- Rear half of a toy robot's left upper arm, between shoulder armour and elbow.
- Datum: the arm's lift axis on the seam; x away from the body, y up, z rearward.
- Front half at z = 0, with 4.4 mm screw posts at (9.5, −9) and (−7, −20.5) that project 1.2 mm. Screws 2.2 × 8, driven from behind.
- Armour: a post on the lift axis, 7.0 mm at the seam and 7.3 at z = 13; a thrust ring of 5.5 to 7 mm radius at z = 13; a 4 mm stop pin at 11 mm radius, from z = 11.2 outward. The pin stands at 40° above x when the arm hangs; the lift is 30°.
- Elbow at y = −38, along x: 5 mm trunnions to x = ±14, and a toothed wheel of 7.2 mm radius within x = ±8.7.
- Forearm: its flat top, at y = −34.9 and from z = 7.4 outward when the elbow is straight, stops there against this piece.
- Click spring, 26 × 10 × 1.1 mm, half in this piece, underside at y = −29.9; about 9 N.
- Worst load: 10 N at the hand, 130 mm from the lift axis, shared with the front half.
- 100,000 a year.

The elbow's bearings lie half in this piece and the shoulder's is a plain hole, so all of them are formed along the draw of one ABS moulding and need no slides.

The round shoulder is 13 mm deep and bears on the armour's thrust ring. A 7.6 mm hole turns on the post. A curved slot, 4.16 mm wide, runs from 10° to 40° at 11 mm radius, and its ends stop the lift. The worst load is 10 × 130 / 11 = 118 N, half of it here, which 1.8 mm of wall takes at about 59 / (4 × 1.8) = 8 MPa.

Below, the faces of two ears stand about 9.2 mm either side of the middle and clear the toothed wheel by 0.4 to 0.5 mm. Half bores of 5.3 mm take the trunnions. The lower edge of the back, 0.1 mm above the forearm's top, stops the elbow when it is straight. Thick cheeks above the ears, 23.6 mm apart, hold the spring's ends in a pocket 26.2 mm long.

The screw heads sink into 4.8 mm wells from behind. Under each well a cup takes the other half's post and locates the seam. Three shallow grooves decorate the back.

CAD program (FreeCAD, mm):

```python
"""Upper arm back left.

Drawn with x away from the body, then mirrored at the end: in the finished solid x runs toward the body.
"""

import math
import FreeCAD as App
import Part
from FreeCAD import Vector

WALL = 1.8
DRAFT = 1.5  # outer faces
RIB, RIB_DRAFT = 1.1, 0.7
FIT = 0.1  # a side, between mouldings that locate each other
PLAY = 0.15  # a side, in running fits
FLATTEST = 5  # armour facets meet at this angle or more
TALL = 60  # clears the deepest shell
POST_D, CLEAR_D, WELL_D, SPIGOT, SEAT = 4.4, 2.4, 4.8, 1.2, 2.7
UPPER_ARM = 38
LIFT_RANGE = 30
LEAF_LONG = 26
LEAF_WIDE = 10
LEAF_THICK = 1.1
LEAF_SPAN = 23.6
LEAF_LIFT = 0.9
ELBOW_WHEEL = 7.2


def sin(degrees):
    return math.sin(math.radians(degrees))


def cos(degrees):
    return math.cos(math.radians(degrees))


def tan(degrees):
    return math.tan(math.radians(degrees))


def dot(a, b):
    return a[0] * b[0] + a[1] * b[1] + a[2] * b[2]


def cross(a, b):
    return a[1] * b[2] - a[2] * b[1], a[2] * b[0] - a[0] * b[2], a[0] * b[1] - a[1] * b[0]


def minus(a, b):
    return tuple(p - q for p, q in zip(a, b))


def oblong(x0, x1, y0, y1):
    return [(x0, y0), (x1, y0), (x1, y1), (x0, y1)]


def beside(path, by):
    """The line that runs by to the right of a closed path, with mitred corners."""
    count, line = len(path), []
    for k, p in enumerate(path):
        legs = [(path[k - 1], p), (p, path[(k + 1) % count])]
        normals = [((b[1] - a[1]) / math.dist(a, b), (a[0] - b[0]) / math.dist(a, b)) for a, b in legs]
        (ux, uy), (vx, vy) = normals
        reach = by / (1 + ux * vx + uy * vy)
        line.append((p[0] + (ux + vx) * reach, p[1] + (uy + vy) * reach))
    return line


def grown(outline, by):
    area = sum(a[0] * b[1] - a[1] * b[0] for a, b in zip(outline, outline[1:] + outline[:1]))
    return beside(outline if area > 0 else outline[::-1], by)


def face_of(polygon):
    points = [Vector(*p) for p in polygon]
    return Part.Face(Part.makePolygon(points + points[:1]))


def solid_of(polygons):
    solid = Part.Solid(Part.Shell([face_of(p) for p in polygons]))
    if solid.Volume < 0:
        solid.reverse()
    return solid


def pad(outline, start, end, draft=0.0):
    """The outline extruded from Z = start to Z = end; draft narrows it on the way, and a negative one widens it."""
    near = [(*p, start) for p in grown(outline, 0)]
    far = [(*p, end) for p in grown(outline, -abs(end - start) * tan(draft))]
    return solid_of([near, far, *([near[k - 1], near[k], far[k], far[k - 1]] for k in range(len(near)))])


def turned(profile, at=(0, 0)):
    """The profile (radius, Z) revolved about the upright through at."""
    solid = face_of([(r, 0, z) for r, z in profile]).revolve(Vector(0, 0, 0), Vector(0, 0, 1), 360)
    return solid.translated(Vector(*at, 0))


def peg(at, d, start, end, draft):
    """A round pin of diameter d at Z = start, drafted like a pad."""
    height = end - start
    return Part.makeCone(d / 2, d / 2 - height * tan(draft), height, Vector(*at, start))


def barrel(profile, y, draft=RIB_DRAFT):
    """The upper half of the profile (X, radius) revolved about the line along X at y, its ends drafted."""
    first, last = profile[0][0], profile[-1][0]
    points = [
        (first - 0.1, 0), (first - 0.1, profile[0][1]), *profile[1:-1], (last + 0.1, profile[-1][1]),
        (last + 0.1, 0),
    ]
    whole = face_of([(x, y, -r) for x, r in points]).revolve(Vector(0, y, 0), Vector(1, 0, 0), 360)
    return whole.common(pad(oblong(first, last, y - 30, y + 30), 0, 30, draft)).Solids[0]


def facet_planes(corners, draft):
    """The planes of the armour that is stretched over these corners, with a drafted skirt down to the seam."""
    found, lean = [], sin(draft)
    pairs = [(a, b) for i, a in enumerate(corners) for b in corners[i + 1:]]
    triples = [
        (a, b, c) for i, a in enumerate(corners) for j, b in enumerate(corners[i + 1:], i + 2) for c in corners[j:]
    ]
    for a, b, c in triples:
        n = cross(minus(b, a), minus(c, a))
        size = math.hypot(*n)
        if size > 1 and abs(n[2]) > lean * size:
            found.append((size, tuple(v / math.copysign(size, n[2]) for v in n), a))
    for a, b in pairs:
        dx, dy, dz = minus(b, a)
        run = math.hypot(dx, dy)
        if run > abs(dz) / 4:
            for way in (1, -1):
                angle = math.atan2(dy, dx) + way * math.acos(-tan(draft) * dz / run)
                found.append((run * 10, (cos(draft) * math.cos(angle), cos(draft) * math.sin(angle), lean), a))
    outer = [(size, n) for size, n, a in found if all(dot(n, p) < dot(n, a) + 1e-6 for p in corners)]
    normals = []
    for size, n in sorted(outer, reverse=True):
        if all(dot(n, m) < cos(FLATTEST) for m in normals):
            normals.append(n)
    return [(n, max(dot(n, p) for p in corners)) for n in normals]


def faceted(corners, wall=0.0, draft=DRAFT):
    """A faceted body over the corners (X, Y, Z). With wall: the room inside it."""
    planes = [(n, d - wall) for n, d in facet_planes(corners, draft)] + [((0, 0, -1), 1 if wall else 0)]
    polygons = []
    for n, d in planes:
        sheet = App.Placement(Vector(*n) * d, App.Rotation(Vector(0, 0, 1), Vector(*n)))
        polygon = [tuple(sheet.multVec(Vector(x, y, 0))) for x, y in oblong(-400, 400, -400, 400)]
        for m, e in planes:
            if m is not n:
                gaps, kept = [dot(m, p) - e for p in polygon], []
                for k, p in enumerate(polygon):
                    if gaps[k - 1] * gaps[k] < 0:
                        kept.append(tuple(u + (v - u) * gaps[k - 1] / (gaps[k - 1] - gaps[k]) for u, v in zip(polygon[k - 1], p)))
                    if gaps[k] <= 0:
                        kept.append(p)
                polygon = [p for k, p in enumerate(kept) if math.dist(p, kept[k - 1]) > 1e-6]
        if len(polygon) > 2:
            polygons.append(polygon)
    return solid_of(polygons)


def on_seam(outline):
    return [(*p, 0) for p in outline]


def within(body, outline, wall=0.0, draft=DRAFT):
    """The part of a body inside a drafted outline."""
    return body.common(pad(grown(outline, -wall), -1 if wall else 0, TALL, draft)).Solids[0]


def sides(solid):
    return [solid, solid.mirror(Vector(0, 0, 0), Vector(1, 0, 0))]


def arc_slot(radius, first, last, width, z):
    def point(r, angle, ahead=0.0):
        return Vector(r * cos(angle) - ahead * sin(angle), r * sin(angle) + ahead * cos(angle), z)

    inner, outer, middle = radius - width / 2, radius + width / 2, (first + last) / 2
    arcs = [
        Part.Arc(point(outer, first), point(outer, middle), point(outer, last)),
        Part.Arc(point(outer, last), point(radius, last, width / 2), point(inner, last)),
        Part.Arc(point(inner, last), point(inner, middle), point(inner, first)),
        Part.Arc(point(inner, first), point(radius, first, -width / 2), point(outer, first)),
    ]
    return Part.Face(Part.Wire([arc.toShape() for arc in arcs]))


def block(outline, foot=0.0):
    return pad(outline, foot, TALL, -RIB_DRAFT)


def notch(outline, depth):
    """An opening in the rim, or a pocket, that the core forms."""
    return pad(grown(outline, 3 * tan(RIB_DRAFT)), -3, depth, RIB_DRAFT)


def wells(points):
    return [peg(p, WELL_D, SEAT, TALL + 1, -RIB_DRAFT) for p in points]


def well_bosses(points):
    return [peg(p, WELL_D + 2 * RIB, 0, TALL, -RIB_DRAFT) for p in points]


def screw_seats(points):
    """Under each well: the cup for the other half's spigot and the screw's clearance hole."""
    cup = POST_D / 2 + FIT
    return [
        turned(
            [
                (0, -1), (cup + 0.3, -1), (cup + 0.3, 0), (cup, 0.3), (cup, SPIGOT), (CLEAR_D / 2, SPIGOT), (CLEAR_D / 2, SEAT),
                (0, SEAT),
            ],
            p,
        )
        for p in points
    ]


def leaf_pocket(x, y):
    """For a detent leaf that lies across the seam, its underside at y."""
    return notch(oblong(x - LEAF_LONG / 2 - FIT, x + LEAF_LONG / 2 + FIT, y - 0.2, y + LEAF_THICK + 0.05), LEAF_WIDE / 2)


ARM_DEPTH = 13
DRUM = [(0, 0), (19.3, 0), (19, 5), (17.3, 10), (14.5, ARM_DEPTH), (0, ARM_DEPTH)]
DRUM_ROOM = [(0, -1), (17.6, -1), (17.2, 4.6), (15.7, 9), (13.7, ARM_DEPTH - WALL), (0, ARM_DEPTH - WALL)]
DRUM_OUTLINE = [(-8, -14), (25, -14), (25, 25), (15, 25), (-6, 9), (-8.5, 2)]
BICEPS_RIM = [(-15.8, -35), (15.8, -35), (15.8, -10), (-5, -5), (-15.8, -17.5)]
BICEPS_TOP = [(15.5, -10.5, 8), (-5, -5.5, 8), (-15.5, -17.5, 8), (11, -11, 12.6), (-4, -8, 12.6), (-11, -18, 12.6)]
BICEPS = on_seam(BICEPS_RIM) + BICEPS_TOP + [(15.5, -34.7, 8), (-15.5, -34.7, 8), (11, -34.6, 12.6), (-11, -34.6, 12.6)]
ARM_TAB = [(13, -12.5, 11), (13, -17, 11), (22, -13.5, 9), (24.5, -15.5, 8), (22, -17.3, 9)]
FORK_GAP = 9
FORK_EAR = [(FORK_GAP, 6.5), (15.5, 6.5), (17, 4.5)]
ARM_SCREWS = [(9.5, -9), (-7, -20.5)]
LIFT_PIN, LIFT_PIN_D, LIFT_PIN_ANGLE = 11, 4, 40
TRUNNION = 5


def upper_arm_skin():
    biceps = faceted(BICEPS)
    skin = within(turned(DRUM), DRUM_OUTLINE).multiFuse(
        [biceps, faceted(ARM_TAB), *sides(barrel(FORK_EAR, -UPPER_ARM))]
    ).removeSplitter()
    floor = biceps.translated(Vector(0, 0, -0.5))
    for y in (-26, -29, -32):
        skin = skin.cut(Part.makeBox(20, 1, TALL, Vector(-10, y, 5)).cut(floor))
    for well in wells(ARM_SCREWS):
        skin = skin.cut(well)
    return skin


def upper_arm():
    shell = upper_arm_skin()
    leaf_y = ELBOW_WHEEL + LEAF_LIFT - UPPER_ARM
    cheeks = sides(
        block(oblong(LEAF_SPAN / 2, 17, -36, leaf_y + LEAF_THICK + 1.5))
    ) + sides(block(oblong(FORK_GAP + 0.2, 17, -37, leaf_y - 1.2)))
    room = within(turned(DRUM_ROOM), DRUM_OUTLINE, WALL).fuse(faceted(BICEPS, WALL)).removeSplitter()
    for standing in well_bosses(ARM_SCREWS) + cheeks:
        room = room.cut(standing)
    hub_d = WELL_D + 2 * RIB + 2 * ARM_DEPTH * tan(RIB_DRAFT) + 2 * PLAY
    lift_slot = arc_slot(LIFT_PIN, LIFT_PIN_ANGLE - LIFT_RANGE, LIFT_PIN_ANGLE, LIFT_PIN_D + 0.16, 9)
    tools = [
        room,
        notch(oblong(-FORK_GAP - 0.2, FORK_GAP + 0.2, -45, leaf_y + 0.8), ELBOW_WHEEL + 0.6),
        leaf_pocket(0, leaf_y),
        barrel([(-14.4, TRUNNION / 2 + PLAY), (14.4, TRUNNION / 2 + PLAY)], -UPPER_ARM),
        Part.makeCylinder(hub_d / 2, TALL - 5, Vector(0, 0, 5)),
        lift_slot.extrude(Vector(0, 0, 6)),
        *screw_seats(ARM_SCREWS),
    ]
    for tool in tools:
        shell = shell.cut(tool)
    return shell.removeSplitter()


piece = upper_arm()

result = piece.mirror(Vector(0, 0, 0), Vector(1, 0, 0))
Part.show(result)
```
